The lid beam of an autoclave swings on a 32 mm post and has to stop 105° open, even if somebody pushes its end, 504 mm out, with 150 N; the post is screwed in, so its final angle is unknown, and this part slips over it to give the stop. Heights are from the lug the post stands on, and angles run anticlockwise, the way the beam opens, from the line pointing away from the chamber: an 8 mm pin stands 4.5 mm out of the lug at 0°, 20.5 mm from the post's axis, and the beam's bush sits on the post's shoulder at 98 mm, where the post narrows to 24 mm, and has a 40 mm flange between 98 and 107 mm with a gap that runs from −15° to 153° when shut. The cabinet's top, with a seal for a 40 mm round, has its underside at 7 mm; 1,500 a year, exposed to steam and spills.

The pin in the lug fixes the stop's direction, whatever angle the post ends at. A plain 40 mm tube would end 20 mm from the axis, just short of the pin's widest point at 20.5. So the foot is 48 mm across, with an 8.2 mm keyway. It is 4.5 mm high, to fit under the cabinet's top.

At the upper end a dog stands up from 90° to 150°. The gap's trailing edge starts at −15° and meets it after 105°. Shut, 3° remain at the other side, so the dog doesn't decide the closed position.

The push makes 150 × 0.504 = 76 N m, so the pin presses on the keyway with 76 / 20.5 = 3.7 kN, on a line under 4.5 mm long. Hence 420 stainless at 30 HRC, to be tested. It is turned, and the dog and keyway are milled.

The rest of the top edge stays 0.3 mm below the bush, which therefore rides on the post.

CAD program (OpenSCAD, mm):

```openscad
// Pivot sleeve. z = 0 is the upper face of the cabinet's top, 8 mm above the lug.

$fn = 96;

TOP_Z = 870;
FLANGE_H = 28;
SEAT_Z = TOP_Z + 20;
LUG_Z = SEAT_Z - FLANGE_H;
POST_D = 40;
END_LOW = 99;
BUSH_FLANGE = 9;
// the post in its sleeve, and the sleeve's foot under the top
PIVOT_D = 32;
SLEEVE_PLAY = 0.3;
SLEEVE_FOOT = 48;
KEY_D = 8;
KEY_R = 20.5;
KEY_PROUD = 4.5;
// the stop of the swing
DOG_FROM = 90;
DOG_ARC = 60;
DOG_H = 8.5;
eps = 0.01;

POST_LOW = LUG_Z - TOP_Z;
BUSH_LOW = END_LOW - BUSH_FLANGE;
SLEEVE_BORE = PIVOT_D + SLEEVE_PLAY;
KEYWAY = [KEY_D + 0.2, KEY_PROUD + 0.5];
SLEEVE = [
    [SLEEVE_FOOT / 2, POST_LOW],
    [SLEEVE_FOOT / 2, POST_LOW + KEY_PROUD],
    [POST_D / 2, POST_LOW + KEY_PROUD],
    [POST_D / 2, BUSH_LOW + DOG_H]
];
SLEEVE_CUT = [DOG_FROM + DOG_ARC, DOG_FROM + 360];

module slab(x, y, low, high, at = [0, 0]) {
    translate([at[0] - x / 2, at[1] - y / 2, low])
        cube([x, y, high - low]);
}

module sector(start, end, low, high) {
    translate([0, 0, low])
        rotate([0, 0, start])
            rotate_extrude(angle = end - start)
                square([POST_D, high - low]);
}

difference() {
    rotate_extrude()
        polygon(concat(
            [[SLEEVE_BORE / 2, POST_LOW]],
            SLEEVE,
            [[SLEEVE_BORE / 2, BUSH_LOW + DOG_H]]
        ));
    sector(SLEEVE_CUT[0], SLEEVE_CUT[1], BUSH_LOW - SLEEVE_PLAY, END_LOW);
    slab(POST_D / 2, KEYWAY[0], POST_LOW - eps, POST_LOW + KEYWAY[1], [KEY_R, 0]);
}
```
